We need a fixed sleeve that keeps a cylinder's rod from turning and guides its rear end. Measure in mm from the sleeve's front face.

The head holds the front: a pocket 54 across, 7.5 deep, with flats 51 apart over its last 4 mm, then a 50 bore as far as 29.5. A carrier clamps the front face, and its 45.96 tail enters to 13.

Inside slides the rod's rear end, 43 across, with a PTFE strip made for a 44 bore. It has two opposite keys, 7.96 wide and 40 long, reaching 24.5 from the axis. Their centres travel from 193.9 to 41.5, and 2.5 further each way in an overrun. Torque peaks at 14 N m.

Outside, from 32 on, a rotor with a 52 bore turns at 3,350 rpm. At the rear a cap screws in, ending at 241.4: a 43.96 pilot 2 long, then M46 x 1. Inside it is greased. Make 600 a year.

Between a 44 bore and a 52 rotor there are 4 mm a side. I give the sleeve 2.75 of wall, 49.5 outside, and leave 1.25 of air. C45 steel keeps such a thin slotted tube stiff.

It is turned from tube. The two slots are 8.2 wide, 0.12 clear of each key flank, and run from 16.5 to 218.9, which is 2.5 past the key at both extremes. Their round ends suit the cutter. The material stays closed at both ends, which ties the two halves together. At 14 N m each key presses with about 300 N.

A 53.5 flange, 7.5 thick with flats 50.9 apart, takes this torque into the head, and a 49.9 seat behind it centres the sleeve. The rear is threaded M46 x 1 behind a relief. I hone the bore last, after slotting, because the strip runs on it, and blacken the part.

The model, in OpenSCAD:

```openscad
// Guide sleeve.

$fn = 192;

SPIGOT_PLAY = 0.1;
CARRIER_THREAD_X = 18;
CARRIER_TAIL = 46;
CARRIER_END_X = 31;
STROKE = 152.4;
OVERTRAVEL = 2.5;
BUMPER_T = 4;
BELL_L = 55;
BELL_X = CARRIER_END_X + BUMPER_T + OVERTRAVEL + STROKE;
BELL_END = BELL_X + BELL_L;
SLEEVE_D = 49.5;
SLEEVE_BORE = 44;
SLEEVE_SEAT = 50;
SLEEVE_SEAT_L = 22;
// the seal carrier clamps the sleeve's flange in the head
FLANGE_D = 53.5;
FLANGE_FLATS = 51;
FLANGE_L = 7.5;
CAP_L = 8;
CAP_PILOT = 2;
CAP_THREAD = 46;
CAP_RELIEF = 2;
GUIDE_L = 40;
SLOT_W = 8.2;
SLEEVE_X = CARRIER_THREAD_X;
GUIDE_X = BELL_X + 2 + GUIDE_L / 2;
CAP_X = BELL_END + OVERTRAVEL + BUMPER_T;
HUB_X = CAP_X + CAP_L;
SLEEVE_L = HUB_X - SLEEVE_X;
SLOT_L = GUIDE_L + STROKE + 4 * OVERTRAVEL;
SLOT_Z = GUIDE_X - STROKE / 2 - SLEEVE_X;

mouth = CARRIER_END_X + BUMPER_T - SLEEVE_X;
shoulder = CAP_X + CAP_PILOT - SLEEVE_X;
seat_d = SLEEVE_SEAT - SPIGOT_PLAY;
seat_end = FLANGE_L + SLEEVE_SEAT_L;
lead_in = 2;
bevel = 0.4;
eps = 0.01;

// The turned sleeve, with its bore
module body() {
    rotate_extrude()
        polygon([
            // outside, from the flange up
            [CARRIER_TAIL / 2 + bevel, 0],
            [FLANGE_D / 2, 0],
            [FLANGE_D / 2, FLANGE_L],
            [seat_d / 2, FLANGE_L],
            [seat_d / 2, seat_end],
            [SLEEVE_D / 2, seat_end + lead_in],  // lead-in of the seat
            [SLEEVE_D / 2, SLEEVE_L - bevel],
            [SLEEVE_D / 2 - bevel, SLEEVE_L],
            // bore, from the cap down
            [CAP_THREAD / 2, SLEEVE_L],
            [CAP_THREAD / 2, shoulder + CAP_RELIEF],
            [(CAP_THREAD + 0.3) / 2, shoulder + CAP_RELIEF],
            [(CAP_THREAD + 0.3) / 2, shoulder],
            [SLEEVE_BORE / 2, shoulder],
            [SLEEVE_BORE / 2, mouth],
            [CARRIER_TAIL / 2, mouth],
            [CARRIER_TAIL / 2, bevel]
        ]);
}

// Slot through both walls, along x
module slot() {
    hull()
        for (s = [-1, 1])
            translate([0, 0, SLOT_Z + s * (SLOT_L - SLOT_W) / 2])
                rotate([0, 90, 0])
                    cylinder(d = SLOT_W, h = 2 * SLEEVE_D, center = true);
}

difference() {
    intersection() {
        body();
        // flats of the flange
        translate([-(FLANGE_FLATS - SPIGOT_PLAY) / 2, -(FLANGE_D + 1) / 2, -eps])
            cube([FLANGE_FLATS - SPIGOT_PLAY, FLANGE_D + 1, SLEEVE_L + 2 * eps]);
    }
    slot();
}
```
